Each rotor of a toy quadcopter turns on a short upright shaft, driven by a gear at the bottom. Heights are in mm from the shaft's lower end.

1. Gear: plastic, with a blind bore of 1.54, 3.2 deep, from the lower end.
2. Bearings: two bronze bushes of 1.5 bore, at 3.4 to 5.4 and at 28.8 to 30.8.
3. Propeller seat: plastic, with a blind bore of 1.34, 5.6 deep, at the top.
4. Both are pressed on until the shaft meets the bores' floors. Together they must leave 0.4 of end play over the bushes.
5. The shaft goes in from below through both bushes, with the gear already on it.
6. Torque is 6 mN m, and 18 in a blade strike, at up to 6,500 rpm. It must not slip in the plastic.
7. 400,000 a year.

End play fixes the length. The bushes span 30.8 - 3.4 = 27.4 mm, and 0.4 mm of play makes 27.8. The two bores add 3.2 and 5.6, so the shaft is 36.6 mm long. No gauge is needed when gear and seat are pressed on.

The running part is 1.492 mm, from 3.1 to 30.8 mm. A full 1.5 mm would have no clearance in the 1.5 mm bushes, so it is ground to between 1.490 and 1.494 mm, which leaves 0.006 to 0.010 mm. The top is only 1.4 mm, so its knurl passes both bushes without scoring them. The bottom never enters a bush and can be 1.6 mm. Both ends exceed their bores by 0.06 mm and carry a fine straight knurl that bites into the plastic against slipping.

Torque hardly loads the steel: 16 x 18 / (π x 1.4³) = 33 MPa in a strike. Wear and bending matter more, so I take 420 stainless steel, which hardens.

At this volume the blank is cut from wire and its end reduced in a press blow, without turning. It is then knurled, hardened and ground where it runs. Chamfers of 0.15 mm lead the ends in.

The part in build123d (millimetres):

```python
"""Rotor shaft. The constants give heights above the ground, where its lower end lies at 13.2; the solid itself starts at z = 0."""

from functools import cache
from build123d import *

WALL = 0.9
DECK = 18
BUSH_FLANGE = (4, 0.5)
BUSH_Z, END_PLAY = (DECK - WALL, 43.5), 0.2  # the shoulders on which the flanges sit; the play beyond each flange
GEAR_HUB_TOP = BUSH_Z[0] - BUSH_FLANGE[1] - END_PLAY
SHAFT_D, SHAFT_ENDS, SHAFT_Z, SHAFT_CHAMFER = 1.5, (1.6, 1.4), (13.2, 49.8), 0.15  # the upper end passes through both bushes with its knurl
JOURNAL_Z = (GEAR_HUB_TOP - 0.1, BUSH_Z[1] + BUSH_FLANGE[1])
JOURNAL_PLAY = 0.008  # running clearance in the bushes, whose bore is SHAFT_D: the journal is ground to 1.490 to 1.494


def turned(profile, x=0, y=0):
    """A round solid about an upright axis through (radius, height) points."""
    points = [(0, profile[0][1]), *profile, (0, profile[-1][1])]
    return Solid.revolve(Face(Wire.make_polygon([(x + r, y, z) for r, z in points])), 360, Axis((x, y, 0), (0, 0, 1)))


def shaft_profile(journal):
    """Radius and height along the shaft, for a diameter of its journal."""
    (low, high), c = [d / 2 for d in SHAFT_ENDS], SHAFT_CHAMFER
    rows = [(low - c, SHAFT_Z[0]), (low, SHAFT_Z[0] + c), (low, JOURNAL_Z[0]), (journal / 2, JOURNAL_Z[0]), (journal / 2, JOURNAL_Z[1] - c), (high, JOURNAL_Z[1]), (high, SHAFT_Z[1] - c), (high - c, SHAFT_Z[1])]
    return [(r, z - SHAFT_Z[0]) for r, z in dict.fromkeys(rows)]


@cache
def make_rotor_shaft():
    """Both ends are drawn plain. Each gets a fine straight knurl, for the gear and for the propeller's seat; its crests stand 0.04 proud."""
    with BuildPart() as shaft:
        add(turned(shaft_profile(SHAFT_D - JOURNAL_PLAY)))
    return shaft.part


result = make_rotor_shaft()
```
